Please design the last rotating member of an ankle drive: it takes torque from three planet gears and turns the foot's upright. Measure along the axis from the outer face of the frame's arm, outward positive.

The upright is 4.76 mm thick, from −12 to −7.24 mm, and has a hexagon hole 11.96 mm across flats, to be pressed onto a 12 mm hexagon; an M4 screw holds it on. A loose ring fills the gap between it and the nearest bearing. A 6902 bearing (15 mm bore) sits from −5.5 to 1.5, and a 6706 (30 mm bore) from 5.3 to 9.3. The planets start at 10.1 and run on 4 mm pins, 10.8 mm from the axis. A 3 mm pin on the axis carries the earlier stages. The housing's bore between the bearings is 28 mm, and a snap ring against the 6902 narrows it to 25.3 mm.

Torque reaches 18 N m. When the ankle hits its stop, the upright also pushes sideways with 860 N. The gear case is greased and closed. Yearly need: 20.

Shaft and planet carrier are one piece of 42CrMo4, so no joint has to pass 18 N m between them. Both journals and their shoulders are turned in one chucking, which keeps the bearings in line. The hexagon and pin holes follow on the mill.

The sideways load acts 7.6 mm beyond the first bearing's middle, and the bearings stand 9.3 mm apart. They therefore take 860 × (1 + 7.6/9.3) = 1,560 N and 700 N, which stays out of the gears.

Each planet pin carries 18 / (3 × 0.0108) = 556 N as a cantilever, so the flange is 4.7 mm thick to grip it, with holes 0.02 mm under size. A 31 mm collar, 0.7 mm thick, stops the larger bearing's inner ring, and a 17.5 mm shoulder stops the smaller one's. The hexagon's end is tapped M4, and the same thread can draw the upright on without loading the bearings.

The model, in OpenSCAD:

```openscad
// Output shaft. The last carrier and the ankle's outer pivot in one.

$fn = 96;
eps = 0.01;

PRESS = 0.02;  // dowel holes are reamed this much under size
EDGE = 0.3;  // lead-ins and broken edges
YOKE_X = 66;
EAR_T = 6;
EAR_X = YOKE_X + EAR_T;
MODULE = 0.6;
SUN_TEETH = 18;
PLANETS = 3;
ORBIT = MODULE * SUN_TEETH;
CARRIER_D = 30;
PIN_D = 4;
CENTRE_PIN = [3, 20];
BEARING = [15, 28, 7];  // 6902: bore, outside, width; static rating 2250 N, and it takes 1560 N with the ankle on its stops
FLANGE_BEARING = [CARRIER_D, 37, 4];  // 6706, round the last carrier; static rating 950 N, and it takes 700 N
SHOULDER_D = 17.5;
FLANGE_COLLAR = [31, 0.7];
SPIGOT = 6.5;
LIP_T = 1;
BEARING_Z = LIP_T - SPIGOT;
SNAP_Z = BEARING_Z + BEARING[2];
OUTPUT_Z = [5.3, 10];  // the last carrier, which is the output shaft's flange
FLOOR_Z = OUTPUT_Z[0] + FLANGE_BEARING[2];
UPRIGHT_X = 60;
UPRIGHT_T = 4.76;
HUB_HEX = 12;
HUB_TAP = 7.5;
UPRIGHT_Z = UPRIGHT_X + UPRIGHT_T - EAR_X;  // its outer face, from the ear's
HUB_END = UPRIGHT_Z - UPRIGHT_T + 0.2;

// The half section of a shaft's end in the upright, before its hexagon is cut.
function hub_end(d, shoulder) = [
    [0, HUB_END],
    [HUB_HEX / 2 - 0.3, HUB_END],
    [d / 2, HUB_END + (d - HUB_HEX) / 2 + 0.3],
    [d / 2, shoulder]
];

module hex_waste(shoulder) {
    translate([0, 0, HUB_END - eps])
        linear_extrude(shoulder - HUB_END + eps)
            difference() {
                circle(BEARING[0]);
                circle(HUB_HEX / 2 / cos(30), $fn = 6);
            }
}

SHAFT_HEX_END = UPRIGHT_Z + 0.3;
SHAFT_SECTION = concat(hub_end(BEARING[0], SNAP_Z), [
    [SHOULDER_D / 2, SNAP_Z],
    [SHOULDER_D / 2, OUTPUT_Z[0]],
    [CARRIER_D / 2 - EDGE, OUTPUT_Z[0]],
    [CARRIER_D / 2, OUTPUT_Z[0] + EDGE],
    [CARRIER_D / 2, FLOOR_Z],
    [FLANGE_COLLAR[0] / 2, FLOOR_Z],
    [FLANGE_COLLAR[0] / 2, OUTPUT_Z[1]],
    [0, OUTPUT_Z[1]]
]);

module shaft() {
    difference() {
        rotate_extrude()
            polygon(SHAFT_SECTION);
        hex_waste(SHAFT_HEX_END);
        translate([0, 0, HUB_END - 1])
            cylinder(d = CENTRE_PIN[0] - PRESS, h = OUTPUT_Z[1] - HUB_END + 2);
        translate([0, 0, HUB_END - eps]) {
            cylinder(d = 4, h = HUB_TAP + eps);
            cylinder(d = 3.3, h = HUB_TAP + 2 + eps);
        }
        for (k = [0 : PLANETS - 1])
            rotate([0, 0, 360 / PLANETS * k])
                translate([ORBIT, 0, OUTPUT_Z[0] - 1])
                    cylinder(d = PIN_D - PRESS, h = OUTPUT_Z[1] - OUTPUT_Z[0] + 2);
    }
}

shaft();
```
